- The driven bar of a small robot's upper arm: a servo turns it at the shoulder, and it carries the elbow.
- Datum: shoulder axis; distances run along the bar.
- Shoulder: a servo horn with a 7 mm hub, and a pointed 2 mm screw 11.5 mm out that drives the bar.
- Elbow: at 80 mm. A forearm plate turns there on an M3 screw that this bar must hold.
- A cross-piece joins it to a second bar: tabs 3 mm thick on the centre line, 12 mm long at 26 mm and 16 mm long at 62 mm, and an M3 screw at 37 mm.
- The servo's gear cover lies 0.6 mm from the bar's face on that side, and reaches 9 mm from the axis. The drive screw's head, 3.8 mm across and 1.7 mm high, is on the same side.
- Load: the servo's stall torque, 0.18 N m.
- Used indoors; five a year.

All the connections lie on one line, so the bar is a straight strip of 3 mm acrylic, cut by laser, 12 mm wide with round ends.

At the shoulder the 7.1 mm hub hole needs more wall, so the end grows to a 14 mm boss, blended in with 4 mm radii. The hub centres the bar. The drive screw sits at the inner end of a slot 2.1 mm wide, whose sides carry the torque. At stall the screw pushes with 0.18 N m / 11.5 mm = 16 N. Its head is higher than the gap to the gear cover, but begins 11.5 - 1.9 = 9.6 mm from the axis and so passes outside the cover by 0.6 mm.

The tab slots have 0.2 mm of play and take the middle of the bar, where bending stress is least. Even the full stall torque on the weakest slotted section gives 180 N mm / 71 mm³ = 2.5 MPa.

The elbow hole is 2.6 mm, for a thread formed by its screw; the cross-piece's screw passes through 3.2 mm.

The model, in build123d:

```python
"""Right upper arm."""

import math
from build123d import *

T = 3  # acrylic sheet; set it to the sheet's measured thickness, and the tab slots follow
PLAY = 0.2  # of a tab in its slot
CLEAR = 3.2  # an M3 screw passes it
PILOT = 2.6  # an M3 screw forms its own thread in it
HUB_D = 7
HORN_SCREW_R = 11.5
HORN_SCREW_HOLE, HORN_SLOT_END = 2.1, 16  # width of the drive screw's slot, and how far out the centre of its round end lies
HUB_HOLE = HUB_D + 0.1
LINK = 80  # shoulder to elbow
BAR_W = 12
HUB_R = 7
BLEND_R = 4
WEB_TABS = ((26, 12), (62, 16))  # middle, length
WEB_SCREW_RIGHT = 37


def polar(origin, radius, angle):
    return origin[0] + radius * math.cos(math.radians(angle)), origin[1] + radius * math.sin(math.radians(angle))


def bearing(a, b):
    return math.degrees(math.atan2(b[1] - a[1], b[0] - a[0]))


def holes(diameter, *places):
    with Locations(*places):
        Circle(diameter / 2, mode=Mode.SUBTRACT)


def slots(length, width, *places):
    """Slots for tabs of that section."""
    with Locations(*places):
        Rectangle(length + PLAY, width + PLAY, mode=Mode.SUBTRACT)


def horn_seat():
    """Hole for a horn's hub, and a slot for the pointed screw that drives the plate."""
    holes(HUB_HOLE, (0, 0))
    with Locations(((HORN_SCREW_R + HORN_SLOT_END) / 2, 0)):
        SlotCenterToCenter(HORN_SLOT_END - HORN_SCREW_R, HORN_SCREW_HOLE, mode=Mode.SUBTRACT)


def taper(a, ra, b, rb):
    """A bar with round ends of two radii and tangent sides."""
    way, lean = bearing(a, b), math.degrees(math.acos((ra - rb) / math.dist(a, b)))
    Polygon(polar(a, ra, way - lean), polar(b, rb, way - lean), polar(b, rb, way + lean), polar(a, ra, way + lean), align=None)
    for centre, radius in ((a, ra), (b, rb)):
        with Locations(centre):
            Circle(radius)


def boss(sketch, radius):
    """A round boss at the origin, blended into the bar that is already there."""
    Circle(radius)
    corners = [v for v in sketch.vertices() if abs(Vector(v).length - radius) < 1e-4 and abs(v.Y) > 1]
    fillet(corners, BLEND_R)


def upper_bar(web_screw):
    taper((0, 0), BAR_W / 2, (LINK, 0), BAR_W / 2)
    for x, length in WEB_TABS:
        slots(length, T, (x, 0))
    holes(CLEAR, (web_screw, 0))
    holes(PILOT, (LINK, 0))


with BuildPart() as bar:
    with BuildSketch() as outline:
        upper_bar(WEB_SCREW_RIGHT)
        boss(outline, HUB_R)
        horn_seat()
    extrude(amount=T)

result = bar.part
```
